Design the intermediate shaft of a two-stage belt drive in a robot's wrist. Heights count up from the pinion's lower face.

- Pinion, 20 teeth at 3 mm pitch: z 0 to 18. Pulley: z 18 to 28. Both have 10 mm bores with keyways for a 3 mm key.
- Bearings with 10 mm bores: z 29 to 37 and z 54 to 62. Loose rings fill the spaces between 28 and 63.
- Brake hub: z 63 to 70, bore 8 mm with a 0.5 mm flat.
- The whole stack must be held without axial play. It is fitted from below, through the bearings.
- A cover leaves 3 mm below z = 0.
- Torque up to 3.2 N m. The pinion's belt pulls 330 N at z = 9.

Dry indoor use, 3,000 a year.

One screw can hold the whole stack if the shaft has a head at its foot. The head is 14 mm across and only 1.5 mm high, which fits the 3 mm below the pinion. An M4 thread in the top end takes the clamping screw. Its 7 mm head would sink into the brake hub's 8 mm bore, so a steel washer 12 mm across and 1 mm thick goes under it and bears on the hub.

The step to 8 mm lies 0.5 mm below the brake hub, and the top end 0.5 mm below the hub's upper face. The screw therefore clamps the parts and never bottoms on the shaft.

At the lower bearing the belt bends the shaft with 330 N x 24 mm = 7.9 N m. On 10 mm that is 81 MPa, before pretension, which suits C45 steel.

One 25 mm key seat, 1.8 mm deep, serves pinion and pulley. In the pulley the key presses with 3.2 / 0.005 = 640 N on 6.5 x 1.2 mm, or 82 MPa. The shaft is turned, then the key seat and flat are milled, and it is blackened.

CAD program (build123d, mm):

```python
"""Idler shaft. The pinion's lower face, from which the brief counts heights, lies at z = -17 here."""

from math import radians, tan
from build123d import *

def slope(angle):
    return tan(radians(angle))


PITCH = {3: 0.5, 4: 0.7, 5: 0.8, 6: 1.0, 8: 1.25}
TAP_DRILL = {3: 2.5, 4: 3.3, 5: 4.2, 6: 5.0, 8: 6.8}
DRILL_POINT = 140
MOTOR_40 = dict(side=40, corner=54, flange=5, pilot=(30, 2.5), circle=46, screw=3, shaft=(8, 25), neck=(10, 5), flat=0.5, end_thread=0, rotor=19, encoder=(38, 20), amp=(24, 26, 3.3))
WIDE_BELT = 15
WIDE_FACE = WIDE_BELT + 1
GUIDE_SHEET = 1
J4_SECOND_BELT_Z = -8
BRAKE_HUB = 7
IDLER_SHAFT, IDLER_HEAD, IDLER_THREAD, IDLER_BEARING, IDLER_BEARING_Z = 10, (14, 1.5), 8, (10, 26, 8), (12, 37)
IDLER_KEY, IDLER_KEY_Z, KEYWAY_DEPTHS = (3, 25), -3.5, (1.8, 1.4)  # DIN 6885 A; in the shaft and in the hubs
IDLER_SHIM = 1  # one keeps the large pulley off the lower bearing, and one the J4 brake off the upper
IDLER_FOOT, IDLER_TOP = J4_SECOND_BELT_Z - WIDE_FACE / 2 - GUIDE_SHEET, IDLER_BEARING_Z[1] + IDLER_BEARING[2] + IDLER_SHIM
UP = (Align.CENTER, Align.CENTER, Align.MIN)
CUT = Mode.SUBTRACT


def turned(*profile):
    """A solid of revolution about z through (radius, height) corners."""
    with BuildPart() as body:
        with BuildSketch(Plane.XZ):
            Polygon(*profile, align=None)
        revolve(axis=Axis.Z)
    return body.part


def tap_depth(size, thread):
    return thread + 3 * PITCH[size]


def tapped(size, thread):
    """A blind tapped hole down from z = 0."""
    r, deep = TAP_DRILL[size] / 2, tap_depth(size, thread)
    return turned((0, 0), (size / 2, 0), (size / 2, -thread), (r, -thread), (r, -deep), (0, -deep - r / slope(DRILL_POINT / 2)))


def radial(z, angle, radius=0):
    """A place so far out from the z axis; its own z points outward."""
    return Rot(0, 0, angle) * Location((radius, 0, z), (0, 90, 0))


def idler_shaft_profile():
    """The end screw clamps pinion, pulley, both shims and inner rings and the hub of the J4 brake against its head."""
    (head, high), r, tip = IDLER_HEAD, IDLER_SHAFT / 2, MOTOR_40["shaft"][0] / 2
    foot, step, top = IDLER_FOOT - high, IDLER_TOP - 0.5, IDLER_TOP + BRAKE_HUB - 0.5
    return [(0, foot), (head / 2, foot), (head / 2, IDLER_FOOT), (r, IDLER_FOOT),
            (r, step - 0.3), (r - 0.3, step), (tip, step), (tip, top - 0.3), (tip - 0.3, top), (0, top)]


def key_seat():
    """The floor of the idler shaft's keyway; z points outward."""
    return radial(IDLER_KEY_Z, 0, IDLER_SHAFT / 2 - KEYWAY_DEPTHS[0])


def make_idler_key():
    width, length = IDLER_KEY
    with BuildPart() as key:
        with BuildSketch():
            SlotOverall(length, width)
        extrude(amount=width)
    return key.part


profile = idler_shaft_profile()
with BuildPart() as shaft:
    add(turned(*profile))
    with Locations((0, 0, profile[-1][1])):
        add(tapped(4, IDLER_THREAD), mode=CUT)
    with Locations(key_seat()):
        add(make_idler_key(), mode=CUT)
    with Locations((MOTOR_40["shaft"][0] / 2 - MOTOR_40["flat"] + IDLER_SHAFT / 2, 0, profile[-4][1])):
        Box(IDLER_SHAFT, IDLER_SHAFT, BRAKE_HUB, align=UP, mode=CUT)

result = shaft.part
```
